Between a chiller's control panel and its translucent reservoir, a gap in the front has to be closed by a strip that carries no load but will be splashed when the reservoir is filled. Taking x from the cabinet's centre, y forward from the front frame and z from the ground, the control panel ends at x 6.5 at the frame, with 1° of draft towards its front, and the reservoir begins at x 105; the reservoir's front is at y 41 from z 398 to 562, then leans back 12° up to z 657, and the strip should continue that line. A removable grille ends just below, at z 396, and the frame behind has 5 mm holes at x 28 and 84, z 420 and 631, where screws can be put in only from behind; 1,500 a year.

The gap has one constant profile, so a folded sheet closes it without a mould. I use 1.2 mm DC01 steel, punched, bent at a 1.2 mm inside radius and powder-coated.

The sheet is bent five times. It runs up the front, leans back 12° above z 562, and returns to the frame at top and bottom. It is 95.5 mm wide, which leaves a 1.5 mm seam on each side at the frame. The control panel's draft opens its seam to 2.2 mm at the front. The ends of the fold stay open, because the control panel and the reservoir stand beside them and hide them.

Behind, the top flange hangs down 34 mm and the bottom one stands up 30 mm. Both lie flat on the frame and carry two M4 clinch nuts each, so the screws go in from inside the cabinet and none shows at the front. Threads cut in the sheet itself would have only 1.2 / 0.7 = 1.7 turns. Between the flanges the back is open.

The model, in build123d:

```python
"""Trim. x and z are the brief's, but y runs forward from the cabinet's rear: the front frame's face is at y 563."""

from math import radians, tan
from build123d import *

RIGHT, LEFT, FORE, AFT, UP, DOWN = (1, 0, 0), (-1, 0, 0), (0, 1, 0), (0, -1, 0), (0, 0, 1), (0, 0, -1)
BOTH = (1, -1)
CUT = Mode.SUBTRACT
DEPTH = 563
FRONT = 604
SKIN, FRAME, PLATE, PAN = 1.2, 1.5, 2, 3  # sheet: covers, frames, shelf, base; each is bent at a radius of its thickness
DECK = 73
UNDER = DECK - PAN
SIDE_LO = 53
SIDE_HI = 646
FRAME_HALF = 190.5
TAB_X = 108.5
TAB_SCREW_Z = 637
FASCIA_LO, FASCIA_HI, KNEE, SLOPE = 398, 657, 562, 12  # reservoir, trim and bezel lean back above the knee
TRIM_X = (8, 103.5)
SHELF_Z = 401
CLINCH_HOLE = 5.4
CLIP = 1.2
BAND = 0.8
SWITCHGEAR_X = 84
HOOD_Y = (160, 378)
HOOD_H = 100
GEAR_Z, HOOD_Z = SHELF_Z + 14, SHELF_Z + 12  # the switchgear stands on a deck, clear of anything spilt on the shelf
GEAR_Y = (HOOD_Y[0] + 2, HOOD_Y[1] - 2)
TIE_HOLE = 4.8
TUBE_PITCH = 28
LEVELS = 10
COIL_Z = 222
COIL_HALF = 149
COIL_DEPTH = 64
COIL_Y = DEPTH - FRAME - COIL_DEPTH / 2
COIL_BACK = COIL_Y - COIL_DEPTH / 2
LEVEL_Z = [COIL_Z + (LEVELS - 1) * TUBE_PITCH / 2 - k * TUBE_PITCH for k in range(LEVELS)]
LINE = (7.94, 0.7)
HEADER = (22.22, 1.1)
SOCKET = 8
NIPPLE = 40
SHROUD_Y = 452
FAN_HOLES = 240
FAN_FLANGE = 3
LOOP_X = COIL_HALF + SKIN + CLIP + LINE[0] / 2
RISER_Y = 466
HOT_TEE_Z = 170
BYPASS_TOP = 320
BYPASS_Y = 365
HANGER_AT = 60
WATER_Y = 86
GAS_Y = 128
LOW_Z = 162
EVAPORATOR_MOUTH = -110
JOINT = NIPPLE - 2 * SOCKET  # bare tube between two sockets: room for a wet rag, a cutter or a clip
TEE_L = 30
EXPANSION_L = 56
TEE_X = EVAPORATOR_MOUTH + JOINT + TEE_L / 2
EXPANSION_X = TEE_X + JOINT + (TEE_L + EXPANSION_L) / 2
DRIER_X = 170
DRIER_Y = 312
DRIER_Z = LEVEL_Z[-1]
DRIER_D = 44
VALVE_STAND_X, CLIP_REACH = (EXPANSION_X + (EXPANSION_L + JOINT) / 2, 132), 12
STAND_X = 65
FOAM = 5


def at(point, axis=UP, x_dir=None):
    """The place whose z axis is axis."""
    return Location(Plane(point, x_dir=x_dir or (FORE if axis[0] else RIGHT), z_dir=axis))


def holes(places, d):
    """Holes through the sheets that lie under fasteners."""
    with Locations(*[place * Pos(0, 0, -2) for place in places]):
        Cylinder(d / 2, 9, mode=CUT)


def behind(places, depth):
    """The far face of what fasteners pass through, with z away from their heads."""
    return [place * at((0, 0, -depth), DOWN) for place in places]


def bent(axis, points, t, span, radius=None):
    """Sheet folded along a middle line, over a span along the axis."""
    plane = {RIGHT: Plane.YZ, FORE: Plane.XZ, UP: Plane.XY}[axis]
    with BuildPart() as sheet:
        with BuildSketch(Plane(Vector(axis) * min(span), plane.x_dir, plane.z_dir)):
            with BuildLine():
                FilletPolyline(*points, radius=radius or 1.5 * t)
            trace(line_width=t)
        extrude(amount=max(span) - min(span), dir=axis)
    return sheet.part


OTHER_SIDE = Pos(0, DEPTH) * Rot(0, 0, 180)
GRILLE_SCREWS = [at((s * x, 0, z), AFT) for x, z in ((TAB_X, 606.5), (127, 424.5), (176.3, 337.5), (176.3, 110)) for s in BOTH]
TOP_SCREWS = [at((s * TAB_X, 0, TAB_SCREW_Z), AFT) for s in BOTH]
SIDE_TOP_SCREWS = [at((s * 178, y, SIDE_HI)) for y in (14, DEPTH - 14) for s in BOTH]
SIDE_FOOT_SCREWS = [at((s * 198, y, SIDE_LO), DOWN) for s in BOTH for y in (100, DEPTH - 100)]
COIL_SCREWS = [at((s * 163, DEPTH, COIL_Z + k * 4 * TUBE_PITCH), FORE) for s in BOTH for k in BOTH]
SHROUD_SCREWS = [at((s * 163, COIL_BACK - SKIN, COIL_Z + k * 4 * TUBE_PITCH), AFT) for s in BOTH for k in BOTH]
TRIM_SCREWS = [at((x, DEPTH - FRAME, z), AFT) for x in (28, 84) for z in (420, 631)]
FAN_SCREWS = [at((a * FAN_HOLES / 2, SHROUD_Y - FAN_FLANGE, COIL_Z + b * FAN_HOLES / 2), AFT) for a in BOTH for b in BOTH]
CONTACTOR, RELAY, PSU = [Pos(x, y, GEAR_Z) for x, y in ((101, 224), (60, 258), (98, 334))]
HOOD_SCREWS = [Pos(SWITCHGEAR_X, y + s * 10, HOOD_Z + HOOD_H) for y, s in zip(GEAR_Y, BOTH)]
CONTACTOR_SCREWS = [unit * Pos(0, s * reach, 2) for unit, reach in ((CONTACTOR, 36), (RELAY, 30)) for s in BOTH]
BALL_STUDS = [at((s * 180, DEPTH, z), FORE) for s in BOTH for z in (140, 355)]
STAND_Y = WATER_Y + HEADER[0] / 2 + FOAM + BAND - 0.3
CLIP_SCREW, DRIER_SCREW = at((STAND_X, STAND_Y - BAND, LOW_Z - 28), AFT), at((DRIER_X - 32, DRIER_Y + 14, DRIER_Z - DRIER_D / 2), UP, AFT)
BYPASS_WAY = Vector(LOOP_X - TEE_X, BYPASS_Y - GAS_Y).normalized()
HANGER = at(Vector(TEE_X, GAS_Y, BYPASS_TOP) + BYPASS_WAY * HANGER_AT, UP, tuple(BYPASS_WAY))
HANGER_SCREW = at((0, -CLIP_REACH, LINE[0] / 2), DOWN, LEFT)
PIPE_SCREWS = [*[at((x, GAS_Y + CLIP_REACH, LOW_Z - LINE[0] / 2), UP, LEFT) for x in VALVE_STAND_X], at((LOOP_X - LINE[0] / 2, RISER_Y + CLIP_REACH, HOT_TEE_Z + 30), RIGHT, UP),
               HANGER * HANGER_SCREW]
LOOM_SCREWS = [at((x, DEPTH - FRAME - CLIP, z), AFT, way) for x, z, way in ((45, 565, RIGHT), (96, 455, UP))]
TIE_MOUNTS = {  # sheet and place; the wires lie along its x
    **{name: ("Shelf-1", at((x, y, SHELF_Z - PLATE), DOWN, way)) for name, x, y, way in (
        ("trunk 1", 92, 448, FORE), ("trunk 2", 100, 315, FORE), ("trunk 3", 112, 190, FORE), ("high 1", 176, 335, FORE), ("low 1", -15, 280, LEFT), ("low 2", -155, 265, LEFT),
        ("cord 1", -95, 242, LEFT), ("cord 2", 0, 242, LEFT))},
    **{name: ("Shelf-1", at((x, y, SHELF_Z), UP, FORE)) for name, x, y in (("branch", 92, 465), ("earth", 62, 470), ("probe 1", -145, 200), ("probe 2", -145, 335), ("probe 3", -145, 470))},
    **{name: ("Front frame-1", at((x, DEPTH - FRAME, z), AFT, way)) for name, x, z, way in (("probe 4", -120, 490, UP), ("probe 5", -110, 595, RIGHT))}}
CLINCHED = {"Base-1": behind(SIDE_FOOT_SCREWS, SKIN + PAN) + behind([DRIER_SCREW], DRIER_SCREW.position.Z - UNDER),  # the nuts that are pressed into each sheet
            "Rear frame-1": behind(GRILLE_SCREWS + TOP_SCREWS + SIDE_TOP_SCREWS[:2], SKIN + FRAME),
            "Front frame-1": behind(SIDE_TOP_SCREWS[2:], SKIN + FRAME) + behind(BALL_STUDS, FRAME) + behind(LOOM_SCREWS, CLIP + FRAME),
            "Trim-1": behind(TRIM_SCREWS, FRAME + SKIN),
            "End plate-1": behind(COIL_SCREWS[:2], FRAME + SKIN) + behind(SHROUD_SCREWS[:2], 2 * SKIN),
            "End plate-2": behind(COIL_SCREWS[2:], FRAME + SKIN) + behind(SHROUD_SCREWS[2:], 2 * SKIN),
            "Switchgear deck-1": behind(CONTACTOR_SCREWS, 2 + FRAME) + behind(HOOD_SCREWS, SKIN + FRAME),
            "Shroud-1": behind(FAN_SCREWS, FAN_FLANGE + SKIN) + behind(PIPE_SCREWS[2:3], CLIP + SKIN),
            **{f"Valve stand-{k}": behind([screw], CLIP + FRAME) for k, screw in enumerate(PIPE_SCREWS[:2], 1)},
            "Header stand-1": behind([CLIP_SCREW], BAND + FRAME),
            "Pipe hanger-1": behind(PIPE_SCREWS[3:], CLIP + FRAME)}
EARTHED = {  # sheet, stud, thickness, the angle of each ring: two at most, and the inlet's alone
    **{name: ("Rear frame-1", at((FRAME_HALF, 22, z), LEFT), FRAME, turns) for name, z, turns in (("inlet", 450, [0]), ("rear high", 560, [15, -45]), ("rear low", 355, [0]))},
    "base": ("Base-1", Pos(150, 160, UNDER), PAN, [-90]),
    **{name: ("Switchgear deck-1", Pos(x, y, GEAR_Z - FRAME), FRAME, turns) for name, x, y, turns in (("feed", 58, 188, [110, 60]), ("supply", 56, 316, [-90]), ("motors", 58, 352, [-115, -65]))},
    "deck wall": ("Switchgear deck-1", at((SWITCHGEAR_X, GEAR_Y[1] - FRAME / 2, 444), FORE), FRAME, [80]),
    **{name: ("Front frame-1", at((56, DEPTH, z), AFT), FRAME, [turn]) for name, z, turn in (("front low", 460, -90), ("front high", 615, 0))},
    "front left": ("Front frame-1", at((-FRAME_HALF, DEPTH - 22, 590), RIGHT), FRAME, [180]),
    "top": ("Top cover-1", at((60, DEPTH, 654), AFT), SKIN, [180]),
    "right": ("Side panel-1", at((185, 100, SIDE_HI), DOWN), SKIN, [-90]), "left": ("Side panel-2", OTHER_SIDE * at((185, 100, SIDE_HI), DOWN), SKIN, [-90])}


def insert_holes(sheet):
    """Holes for a sheet's clinch nuts, earth studs and tie mounts."""
    for place in CLINCHED.get(sheet, []):
        holes([place], CLINCH_HOLE)
    for name, place, t, _ in EARTHED.values():
        if name == sheet:
            holes([place * Pos(0, 0, t)], 4)
    for name, place in TIE_MOUNTS.values():
        if name == sheet:
            holes([place], TIE_HOLE)


back, face, low, top = DEPTH + SKIN / 2, FRONT - SKIN / 2, FASCIA_LO + SKIN / 2, FASCIA_HI - SKIN / 2
brow = face - (top - KNEE) * tan(radians(SLOPE))
with BuildPart() as trim:
    add(bent(RIGHT, [(back, 623), (back, top), (brow, top), (face, KNEE), (face, low), (back, low), (back, 428)], SKIN, TRIM_X))
    insert_holes("Trim-1")

result = trim.part
```
